A small tracked dumper has a chassis side of 4.76 mm plate. Its upper part is a panel that carries the lowered bed and needs stiffening along its length. Positions: x rearward from the bed's front edge, z up from the ground.

- The panel runs from x 572 to 1,160 and from z 462 to 600.
- Two bed buffers stand inside it, at x 1,032 and 1,115, on a cross beam that is clamped to pads on both chassis sides. Together they press down with 2.4 kN at rest and about twice that over bumps, 42 mm inboard of the plate's middle.
- Two 11 mm holes at z 480, x 1,016 and 1,080, stay open.
- A screwed-on guard covers the outside from z 522 up.
- On the right chassis side only, a tab for the bed's safety prop is welded to the outside, from x 820 to 860 and z 510.5 to 520. It stands out 55 mm.
- The rubber track runs 20 mm outside the plate.
- Mud and washing; 120 a year.

The cross beam is far stiffer than the plate and takes most of the buffers' twist. The pads pass the rest to the panel at two points, so I want a stiff line along it that shares this twist over the full 588 mm. A folded flange on the side plate would do that, but it would make a large flat part into a folded one. A welded strip is simpler.

It is laser-cut from 6.35 mm S235 and lies flat on the outer face. Plate and strip together are 11.1 mm thick, so that band is (11.1 / 4.76)³, about 13 times as stiff as the same band of bare plate. It stands out 6.35 mm and leaves over 13 to the track.

The height is what the neighbours leave. The holes end at z 485.5 and the guard starts at 522. A strip from 490 to 504 keeps 4.5 mm from the holes and 18 from the guard, enough to weld and paint. On the right side the prop's tab is only 6.5 mm above it and would keep the torch out, so there the strip is welded on before the tab. It has no holes or folds.

CAD program (CadQuery, mm):

```python
"""Side ledge. Stiffens a chassis side under its guard.

Drawn flat: x is as in the machine, y is the height above the ground, and z is the thickness.
"""

import cadquery as cq

T6 = 6.35
LEDGE_X = (572, 1160)
LEDGE_Z = (490, 504)

result = (
    cq.Workplane("XY", origin=(LEDGE_X[0], LEDGE_Z[0], 0))
    .box(LEDGE_X[1] - LEDGE_X[0], LEDGE_Z[1] - LEDGE_Z[0], T6, centered=False)
)
```
